A finger head rides up and down on this slide, which carries its own guide rails.

Datum: middle of its top edge, in the rails' seating plane; y toward the press, z up.
- Two rails, 20 wide, 390 long, M5 every 60 mm, at x = ±54. They run in fixed blocks 44 wide; at full height the upper blocks' middles are at z = -254.
- Ball screw, 16 mm, axis at y = -28.5. Its nut bracket, 56 wide, meets y = 0 from z = -308 to -268, with M6 threads at x = ±21, z = -288 and -275.
- Head on top: M8 at (±18, -8.5) and (±69, 9.5); 8 mm dowels at (±24, 9.5).
- Buffers strike the lower edge, z = -392.5, at (±54, 9.5).
- 12 mm switches at x = 71 or -71 sense the face y = 0.

The finger pushes 500 N rearward at x = 82 or -82, z = 42.5; it should bend little. 400 a year.

At full height the push acts 297 mm above the upper blocks, so bending decides the shape. A plain plate 156 × 19 mm has 89,000 mm⁴. A rib 60 wide and 18 high between the rails raises that to 389,000. With the slide held stiffly at those blocks, the tip then moves 500 × 297³/(3 × 69,000 × 389,000) = 0.16 mm. The push is also 82 mm off the middle and twists the slide. With a torsion constant of about 840,000 mm⁴, that adds 500 × 82² × 254/(26,000 × 840,000) = 0.04 mm at the tip, 0.20 mm in all, and the steel rails reduce it further.

The rib can't be larger: it passes 2 mm from the blocks and 2.5 mm from the ball screw. It ends level with the nut bracket's top, and a 12 mm hole crosses it near the top.

The slide is milled from 6061 plate to keep the lifted weight low. Both rail seats and their 2.5 mm shoulders are cut in one set-up, so the rails lie parallel.

The plate reaches x = ±78 to cover a switch on either side. Its 19 mm thickness takes the outer M8 threads and the dowels in the top edge; the inner M8 threads go into the rib.

The model, in build123d:

```python
"""R slide."""

import math
from functools import cache
from build123d import *

R_RANGE = (-84, 116)
OVERRUN = {"Z": 18, "X": 14, "R": 6}  # from the end of a stroke to its buffers: room for 10 ms of delay and a stop from full speed at peak torque
PITCH = {4: 0.7, 5: 0.8, 6: 1, 8: 1.25, 10: 1.5, 12: 1.75}
CLEAR = {4: 4.5, 5: 5.5, 6: 6.6, 8: 9, 10: 11}
GUIDES = {  # profile rails and their blocks
    25: dict(w=23, h=22, waist=16.6, hole=7, head=11, sink=9, top=40, gap=5.5, wide=48, long=84, steel=58, holes=(35, 35), thread=6, deep=8),
    20: dict(w=20, h=17.5, waist=14.6, hole=6, head=9.5, sink=8.5, top=30, gap=4.6, wide=44, long=77.5, steel=50.5, holes=(36, 32), thread=5, deep=6),
}
RAIL_PITCH = 60
SHOULDER = 2.5  # of the faces that rails and blocks are pushed against
BUFFER_H = 15
PRESS = 0.02
DOWEL_GRIP = 12
TOWER_BASE_Z, TOWER_BASE_T = 404, 18.5
TOWER_Z = TOWER_BASE_Z + TOWER_BASE_T
FRAME_Y = 575
FRAME_T = 18.5
R_RAIL_X = 54
R_RAIL_L = 390
SLIDE_Y = FRAME_Y + FRAME_T + GUIDES[20]["top"]
SLIDE_T, SLIDE_HALF, SLIDE_TOP, RIB_HALF, RIB_H = 19, 78, 920, 30, 18
RIB_HOLE_Z = 872
SLIDE_Z = TOWER_Z + BUFFER_H + OVERRUN["R"] - R_RANGE[0]
R_NUT_Z = 612
R_BRACKET = (56, 40)
R_BRACKET_SCREWS = [(s * 21, z) for s in (-1, 1) for z in (20, 33)]
HEAD_SCREWS = [(s * x, y) for s in (-1, 1) for x, y in ((18, 615), (69, 633))]
HEAD_DOWELS = [(-24, 633), (24, 633)]
UP = (0, 0, 1)
FRONT = (0, 1, 0)
REAR = (0, -1, 0)
RIGHT = (1, 0, 0)
BELOW = (Align.CENTER, Align.CENTER, Align.MAX)


def at_z(pattern, z):
    return [(x, y, z) for x, y in pattern]


def at_y(pattern, y):
    return [(x, y, z) for x, z in pattern]


def around(pattern, *centres):
    return [(u + cu, v + cv) for cu, cv in centres for u, v in pattern]


def rail_holes(length):
    count = int((length - 14) // RAIL_PITCH) + 1
    return [(k - (count - 1) / 2) * RAIL_PITCH for k in range(count)]


def spot(point, way=UP, across=None):
    """A place whose z points along way and whose x along across."""
    return Plane(point, across or (FRONT if abs(way[0]) > 0.9 else RIGHT), way).location


def slab(xs, ys, zs, mode=Mode.ADD):
    with Locations((min(xs), min(ys), min(zs))):
        Box(abs(xs[1] - xs[0]), abs(ys[1] - ys[0]), abs(zs[1] - zs[0]), align=Align.MIN, mode=mode)


def drilled(points, way, d, depth, tip=False):
    """Holes whose mouths look along way; tip adds the drill's point."""
    with Locations(*[spot(p, way) for p in points]):
        Cylinder(d / 2, depth, align=BELOW, mode=Mode.SUBTRACT)
        if tip:
            with Locations((0, 0, -depth)):
                Cone(0, d / 2, 0.3 * d, align=BELOW, mode=Mode.SUBTRACT)


def core(size):
    return math.ceil(10 * (size - PITCH[size]) - 0.01) / 10


def tapped(points, way, size, depth):
    """Blind threads, drilled three pitches deeper."""
    drilled(points, way, size, depth)
    drilled(points, way, core(size), depth + 3 * PITCH[size], tip=True)


def dowelled(points, way, size, grip=DOWEL_GRIP):
    """Blind reamed holes that grip their dowels."""
    drilled(points, way, size - PRESS, grip)
    drilled(points, way, size - 0.2, grip + 0.5, tip=True)


R_RAIL_Z = SLIDE_TOP - R_RAIL_L / 2 - 0.5
R_RAIL_SCREWS = [(s * R_RAIL_X, R_RAIL_Z + z) for s in (-1, 1) for z in rail_holes(R_RAIL_L)]


@cache
def make_r_slide():
    """A plate with a rib between its rails; its origin lies in the rails' seat, at its top."""
    inner, rib_foot = R_RAIL_X - GUIDES[20]["w"] / 2, R_NUT_Z + R_BRACKET[1] - SLIDE_TOP
    with BuildPart() as slide:
        slab((-SLIDE_HALF, SLIDE_HALF), (0, SLIDE_T), (SLIDE_Z - SLIDE_TOP, 0))
        slab((-RIB_HALF, RIB_HALF), (-RIB_H, 0), (rib_foot, 0))
        slab((-inner, inner), (-SHOULDER, 0), (rib_foot, 0))  # the rails' shoulders, beside the rib
        for s in (-1, 1):
            slab((s * (RIB_HALF + 2), s * inner), (-SHOULDER, 0), (SLIDE_Z - SLIDE_TOP, rib_foot - 22))  # and below it
        drilled(at_y(around(R_RAIL_SCREWS, (0, -SLIDE_TOP)), 0), REAR, 5, SLIDE_T)
        drilled(at_y(around(R_BRACKET_SCREWS, (0, R_NUT_Z - SLIDE_TOP)), 0), REAR, CLEAR[6], SLIDE_T)
        drilled([(0, -RIB_H, RIB_HOLE_Z - SLIDE_TOP)], REAR, 12, RIB_H + SLIDE_T)
        tapped(at_z(around(HEAD_SCREWS, (0, -SLIDE_Y)), 0), UP, 8, 20)
        dowelled(at_z(around(HEAD_DOWELS, (0, -SLIDE_Y)), 0), UP, 8)
    return slide.part


result = make_r_slide()
```
